A sliding cabinet door is held shut by this arm, which a lock's plug swings through 90° until it catches a 4 mm stud parallel to the lock's axis and 31.5 ± 0.3 mm from it. The plug ends in an 11.4 mm shoulder with a 6.8 mm square (corner radius 1 mm) standing 1.7 mm out of it; an M4 screw with a 12 mm washer clamps the arm there, and a wave washer, 15.6 mm outside and 12.8 mm inside, presses on the same face with 20 N. Fitters must be able to set the arm in steps of 45° and use it for either hand. The stud pulls straight outwards with 150 N, possibly with the arm 5.5° short of its full swing, and the lock's parts add 0.3 mm of play; 45 mm of radius is free, the place is dry, and 200,000 are needed a year.

A flat stamping can be turned over for the other hand, so I pierce and blank it from 2 mm S355 strip and zinc plate it. At 2 mm it stands 0.3 mm past the square, and the screw clamps the arm, not the plug's end.

The hole is two 7 mm squares at 45° to each other, which gives the eight settings. A 16 mm hub covers the wave washer and leaves about 3.5 mm round the hole's points.

The slot runs from 28.5 to 34.2 mm off the axis: 5.7 mm takes the stud, its tolerance and the play. It is 10.8 mm deep and opens to 9.3 mm at the mouth to gather the stud in.

Beside the slot's floor, 4.2 mm of the 15 mm width remains. With the arm 5.5° short, the lever there is 8.4 mm: 150 × 8.4 / 5.9 + 18 = about 232 MPa, under the 355 MPa yield. The tip ends at 40 mm.

The part in FreeCAD (millimetres):

```python
"""Cam."""

import math

import FreeCAD as App
import Part
from FreeCAD import Vector

SQUARE = 7
SQUARE_R = 1
CAM_T, CAM_W, CAM_L, HUB_D, CAM_ANGLE = 2, 15, 40, 16, 45
TIP_X, HOOK_IN, HOOK_OUT, HOOK_DEEP, HOOK_R = 36.5, 28.5, 34.2, 10.8, 1
MOUTH_IN, MOUTH_OUT, BEVEL_L = 26.3, 35.6, 2.2


def upright(edge):
    return abs(edge.CenterOfMass.z - CAM_T / 2) < 0.1


def in_hook(edge):
    c = edge.CenterOfMass
    return HOOK_IN - 0.1 < c.x < HOOK_OUT + 0.1 and abs(c.y) > 0.1


w = CAM_W / 2

# the mouth arc leaves the hook's inner wall tangentially at y = 0
mouth = HOOK_IN - MOUTH_IN
mouth_r = (mouth**2 + w**2) / (2 * mouth)
half = math.atan2(w, mouth_r - mouth) / 2
mouth_mid = Vector(HOOK_IN - mouth_r + mouth_r * math.cos(half), mouth_r * math.sin(half), 0)

hook = Part.makePolygon([
    Vector(TIP_X, w, 0),
    Vector(MOUTH_OUT, w, 0),
    Vector(HOOK_OUT, w - BEVEL_L, 0),
    Vector(HOOK_OUT, w - HOOK_DEEP, 0),
    Vector(HOOK_IN, w - HOOK_DEEP, 0),
    Vector(HOOK_IN, 0, 0),
])
mouth_arc = Part.Arc(Vector(HOOK_IN, 0, 0), mouth_mid, Vector(MOUTH_IN, w, 0)).toShape()
back = Part.makePolygon([
    Vector(MOUTH_IN, w, 0),
    Vector(0, w, 0),
    Vector(0, -w, 0),
    Vector(TIP_X, -w, 0),
])
tip = Part.Arc(Vector(TIP_X, -w, 0), Vector(CAM_L, 0, 0), Vector(TIP_X, w, 0)).toShape()

outline = Part.Wire(hook.Edges + [mouth_arc] + back.Edges + [tip])
cam = Part.Face(outline).extrude(Vector(0, 0, CAM_T))
cam = cam.makeFillet(HOOK_R, [e for e in cam.Edges if upright(e) and in_hook(e)])
cam = cam.fuse(Part.makeCylinder(HUB_D / 2, CAM_T)).removeSplitter()

square = Part.makeBox(SQUARE, SQUARE, CAM_T, Vector(-SQUARE / 2, -SQUARE / 2, 0))
square = square.makeFillet(SQUARE_R, [e for e in square.Edges if upright(e)])
for angle in (0, CAM_ANGLE):  # eight points: the fitter sets the cam in steps of 45°
    cam = cam.cut(square.rotated(Vector(0, 0, 0), Vector(0, 0, 1), angle))

result = cam.removeSplitter()
Part.show(result)
```
